One screw holds the piston of a small air cylinder to its rod, and it must also stop air leaking through the piston's middle. Datum is the seat in the piston.

Ahead of the seat: a 2 mm web with a 3.4 mm hole, then the rod's end with 6 mm of M3 thread, drilled 8 mm deep. Behind it: a 6 mm bore, plain for 3.5 mm and chamfered to 6.6 mm at 4 mm, then a 9 mm hollow, open to the rear after 5 mm; nothing may stand out of it. A 4.3 x 1 mm nitrile O-ring is available for that bore.

The air pulls with up to 104 N, 90 times a minute, and the joint must never work loose. Tightening is from the rear, at 0.9 N m with thread locker. The air may be damp. Quantity: 1,500 a year.

Preload sizes this bolt, not air. At 0.9 N m it clamps with about 0.9 / (0.2 x 0.003) = 1,500 N. On the 5.03 mm² of an M3 thread that is 300 MPa, and torsion brings it to between 390 and 450. I use stainless 420, hardened and tempered to yield at 640 MPa, and passivated against damp.

A standard M3 screw has no groove for this O-ring in the side of its head, so the bolt is turned from bar. The head is 5.9 mm across and 3.5 mm high, and stays 1.5 mm inside the piston. Its groove has a 4.4 mm root, which leaves 0.8 mm for the 1 mm cord: 20 % squeeze.

The shank is 7 mm long, so 5 mm enters the rod. A 0.2 mm radius under the head eases the stress there. The broached 2.5 mm hexagon socket is 2 mm deep and leaves 0.75 mm of metal between its corners and the groove.

The part in build123d (millimetres):

```python
"""Piston bolt. Origin: the face that bears on the piston; the shank points to -z."""

from math import radians, tan
from build123d import *

M3 = (3, 0.5)
LEAD_IN = 0.3
BOLT_L = 7
BOLT_ROOT_R = 0.2
HEAD_D = 5.9
HEAD_H = 3.5
HEAD_GROOVE_AT, HEAD_GROOVE_W, HEAD_ROOT_D = 0.8, 1.4, 4.4
KEY_AF, KEY_DEPTH = 2.5, 2  # for a hexagon key to ISO 2936


def point_length(d, angle=118):
    return d / 2 / tan(radians(angle / 2))


def half_section(*corners):
    """The outline of a round piece, from (diameter, z) corners."""
    with BuildSketch(Plane.XZ) as section:
        Polygon(*[(d / 2, z) for d, z in corners], align=None)
    return section.sketch


def drilled(d, depth, angle=118):
    """The room of a drilled hole under z = 0."""
    with BuildPart() as room:
        revolve(half_section((0, 0), (d, 0), (d, -depth), (0, -depth - point_length(d, angle))))
    return room.part


d, c, groove_end = M3[0], LEAD_IN, HEAD_GROOVE_AT + HEAD_GROOVE_W
with BuildPart() as bolt:
    revolve(half_section(
        (0, -BOLT_L), (d - 2 * c, -BOLT_L), (d, c - BOLT_L), (d, 0), (HEAD_D - 2 * c, 0), (HEAD_D, c), (HEAD_D, HEAD_GROOVE_AT),
        (HEAD_ROOT_D, HEAD_GROOVE_AT), (HEAD_ROOT_D, groove_end), (HEAD_D, groove_end), (HEAD_D, HEAD_H - c), (HEAD_D - 2 * c, HEAD_H), (0, HEAD_H)))
    fillet(bolt.edges().filter_by(GeomType.CIRCLE).filter_by_position(Axis.Z, 0, 0).sort_by(SortBy.RADIUS)[0], BOLT_ROOT_R)
    with Locations((0, 0, HEAD_H)):
        add(drilled(KEY_AF, KEY_DEPTH + c), mode=Mode.SUBTRACT)
    with BuildSketch(Plane.XY.offset(HEAD_H)):
        RegularPolygon(KEY_AF / 2, 6, major_radius=False)
    extrude(amount=-KEY_DEPTH, mode=Mode.SUBTRACT)

result = bolt.part
```
